Inside a motorised conveyor pulley, the gear carrier ties a fixed shaft to the gear housing and supports the countershaft beside its pinion. From the housing's face, with M10 threads on a 144 mm circle (15° below and 55° above the horizontal, each side) and 8 mm dowels 20° above it, a 22206 bearing (62 x 20 mm), free to slide endwise, lies at 7 to 27 mm, 75 mm below the axis; its 55.8 mm pinion runs from 29 to 64 mm and must pass through in assembly; the fixed shaft, 50.055 mm with a 14 mm key, reaches 58 mm in from a shoulder at 61 mm; and a ring gear of 194.6 mm bore turns from 30 mm on. A start puts 15 kN on the bearing and 843 N m on the shaft, with 480 N m of bending; 1,500 a year, in oil.

The shaft is 0.055 mm larger than its 50 mm bore, which keeps the hub in permanent tension, with a keyway as a notch. Ductile iron bears that better than grey iron, and sand casting gives the hub, plate and bearing boss in one piece.

The plate is pear-shaped and 13 mm thick: 168 mm across round the bolts, with a nose round the lower bearing. The hub is 80 mm across at its end, which leaves 6 mm to the turning pinion. Three ribs brace it on the upper side, where no gear is in the way.

The bearing's seat is bored straight through at 62 mm. The carrier can then slide over the 55.8 mm pinion, and the bearing can move endwise. Its boss stops 3 mm before the ring gear.

The dowel holes are 8.03 mm, so the carrier slides onto its dowels. An M10 hole over the key takes a set screw.

The model, in build123d:

```python
"""Gear carrier. Origin in the face that lies on the gear housing. The roller bearing's seat is bored through, H7, and passes over the output pinion."""

import math
from functools import cache
from build123d import *

face_length = 600
gear_pad_depth = 44
drum_bearing_depth = 35
shaft_hub_d = 50
shaft_hub_length = 58
shaft_key = (14, 9, 50, 5.5, 3.8)  # DIN 6885: width, height, length, depth in shaft and in hub
keyway_fillet = 0.5
first_module = 2
rotor_pinion_teeth = 16
wheel_teeth = 59
gear_centres = first_module * (rotor_pinion_teeth + wheel_teeth) / 2
ring_width = 32
output_neck_length = 2
roller_bearing = (30, 62, 20)
cast_draft, cast_stock, cast_fillet = 1.5, 2.5, 3
spot_face_d = 30
spot_face_depth = 2
seat_lead = 1
counter_boss_d = 78
nose_d = 90
carrier_bolt_circle, carrier_bolt_angles, dowel_angles = 144, (-15, 55, 125, 195), (20, 160)
dowel_d = 8
dowel_slip = 0.03
carrier_d, carrier_thickness, carrier_hub_d, clip_edge = 168, 13, 80, 7
rib_angles, rib_thickness, rib_height, rib_reach = (25, 90, 155), 7, 26, 62
set_screw_depth = shaft_hub_length / 2
clearance = {3: 3.4, 4: 4.5, 5: 5.5, 6: 6.6, 10: 11}
face_z = face_length / 2
drum_bearing_z = face_z - drum_bearing_depth
ring_z = face_z - gear_pad_depth - ring_width
output_pinion_z = ring_z - 1
roller_bearing_z = output_pinion_z - output_neck_length - roller_bearing[2]
carrier_z = roller_bearing_z - clip_edge
carrier_hub_z = drum_bearing_z - 10
ABOVE = (Align.CENTER, Align.CENTER, Align.MIN)


def tan(degrees):
    return math.tan(math.radians(degrees))


def polar(radius, degrees, z=0):
    return Vector(radius * math.cos(math.radians(degrees)), radius * math.sin(math.radians(degrees)), z)


def radial(radius, degrees, z=0):
    """A place on a cylinder, with z pointing outward and x along the drum."""
    return Location(Plane(polar(radius, degrees, z), x_dir=(0, 0, 1), z_dir=polar(1, degrees)))


def outline(*corners, plane=Plane.XY):
    """A sketch through corners (u, v), or (u, v, radius) where one is rounded."""
    with BuildSketch(plane) as sketch:
        with BuildLine():
            Polyline(*[c[:2] for c in corners], close=True)
        make_face()
        for u, v, *radius in corners:
            if radius:
                fillet(sketch.vertices().sort_by_distance((u, v, 0))[0], radius[0])
    return sketch.sketch


def half_section(*corners):
    """Half the section of a round piece, through corners (r, z)."""
    return outline(*corners, plane=Plane.XZ)


def boss(d, height, angle=cast_draft):
    """A cast boss on z = 0, d across at its top."""
    with BuildPart() as piece:
        Cone(d / 2 + height * tan(angle), d / 2, height, align=ABOVE)
    return piece.part


def hub_keyway(key, bore):
    """The section of a broached keyway on the +x side of a bore."""
    half, reach = key[0] / 2, bore / 2 + key[4]
    return outline((0, -half), (reach, -half, keyway_fillet), (reach, half, keyway_fillet), (0, half))


counter_axis = Vector(0, -gear_centres)
carrier_bolts = [polar(carrier_bolt_circle / 2, angle) for angle in carrier_bolt_angles]
dowels = [polar(carrier_bolt_circle / 2, angle) for angle in dowel_angles]


def inside_corners(casting, edges=None, hollow=True):
    """The sharp hollow edges of a casting, or those among the given ones; on the shape of a room they aren't hollow."""
    faces, found = [(face, set(face.edges())) for face in casting.faces()], []
    for edge in edges or casting.edges():
        point = edge @ 0.5
        normals = [face.normal_at(point) for face, rim in faces if edge in rim]
        if len(normals) == 2 and normals[0].dot(normals[1]) < 0.95 and casting.part.is_inside(point + (normals[0] - normals[1]) * 0.05) == hollow:
            found.append(edge)
    return found


def bolt_seat(thickness):
    """The room of an M10 clearance hole through a cast plate on z = 0, with its spot face."""
    seat = thickness - spot_face_depth
    with BuildPart() as room:
        revolve(half_section((0, -1), (clearance[10] / 2, -1), (clearance[10] / 2, seat), (spot_face_d / 2, seat), (spot_face_d / 2, thickness + 10), (0, thickness + 10)), Axis.Z)
    return room.part


def cast_hole(d, parting, bottom, top):
    """The room of a hole that is cast with stock for a bore of d, narrowest at the parting."""
    r, lean = d / 2 - cast_stock - (top - parting) * tan(cast_draft), tan(cast_draft)
    with BuildPart() as room:
        revolve(half_section((0, bottom), (r + (parting - bottom) * lean, bottom), (r, parting), (r + (top - parting) * lean, top), (0, top)), Axis.Z)
    return room.part


def hub_cuts(top):
    """What is machined in the hub of a fixed shaft: its face, the bore with lead-in and keyway, and the M10 set screw over the key."""
    bore = shaft_hub_d / 2
    with BuildPart() as cuts:
        revolve(half_section((0, -cast_stock), (bore, -cast_stock), (bore, top - seat_lead), (bore + seat_lead, top), (shaft_hub_d, top), (shaft_hub_d, top + 2 * cast_stock), (0, top + 2 * cast_stock)), Axis.Z)
        with BuildSketch(Plane.XY.offset(-cast_stock)):
            add(hub_keyway(shaft_key, shaft_hub_d))
        extrude(amount=top + 2 * cast_stock)
        with Locations(radial(0, 0, top - set_screw_depth)):
            Cylinder(5, shaft_hub_d, align=ABOVE)
    return cuts.part


carrier_top, carrier_boss = carrier_hub_z - carrier_z, clip_edge + roller_bearing[2]


@cache
def carrier_casting():
    """A pear-shaped plate with the solid shaft's ribbed hub and the boss of the countershaft's roller bearing."""
    top, plate, nose = carrier_top + cast_stock, carrier_d / 2, nose_d / 2
    slant = math.degrees(math.acos((plate - nose) / gear_centres))
    with BuildPart() as casting:
        with BuildSketch(Plane.XY.offset(-cast_stock)):
            Circle(plate)
            with Locations(counter_axis):
                Circle(nose)
            Polygon(polar(plate, -90 - slant), counter_axis + polar(nose, -90 - slant), counter_axis + polar(nose, slant - 90), polar(plate, slant - 90), align=None)
        extrude(amount=carrier_thickness + cast_stock, taper=cast_draft)
        with Locations((0, 0, carrier_thickness)):
            add(boss(carrier_hub_d, top - carrier_thickness).rotate(Axis.Z, -90))
            with Locations(counter_axis):
                add(boss(counter_boss_d, carrier_boss - carrier_thickness).rotate(Axis.Z, 90))
        with BuildPart() as ribs:
            with BuildSketch(Plane.XY.offset(carrier_thickness)):
                for angle in rib_angles:
                    with Locations(polar((rib_reach + carrier_hub_d / 4) / 2, angle)):
                        SlotOverall(rib_reach - carrier_hub_d / 4, rib_thickness + 2, rotation=angle)
            extrude(amount=rib_height + 5, taper=cast_draft)
            revolve(half_section((0, 0), (rib_reach + 1, 0), (rib_reach + 1, carrier_thickness + 5), (carrier_hub_d / 2, carrier_thickness + rib_height), (0, carrier_thickness + rib_height)), Axis.Z, mode=Mode.INTERSECT)
        fillet(inside_corners(casting), cast_fillet)
        for centre, d, height in ((Vector(), shaft_hub_d, top), (counter_axis, roller_bearing[1], carrier_boss)):
            with Locations(centre):
                add(cast_hole(d, -cast_stock, -2 * cast_stock, height), mode=Mode.SUBTRACT)
    return casting.part


seat = roller_bearing[1] / 2
with BuildPart() as carrier:
    add(carrier_casting())
    split(bisect_by=Plane.XY, keep=Keep.TOP)
    add(hub_cuts(carrier_top), mode=Mode.SUBTRACT)
    with Locations(Location(counter_axis, (180, 0, 0))):
        CounterSinkHole(seat, seat + seat_lead, carrier_boss + 1, 90)
    with Locations(*carrier_bolts):
        add(bolt_seat(carrier_thickness), mode=Mode.SUBTRACT)
    with Locations(*dowels):
        Hole((dowel_d + dowel_slip) / 2, carrier_thickness + 1)

result = carrier.part
```
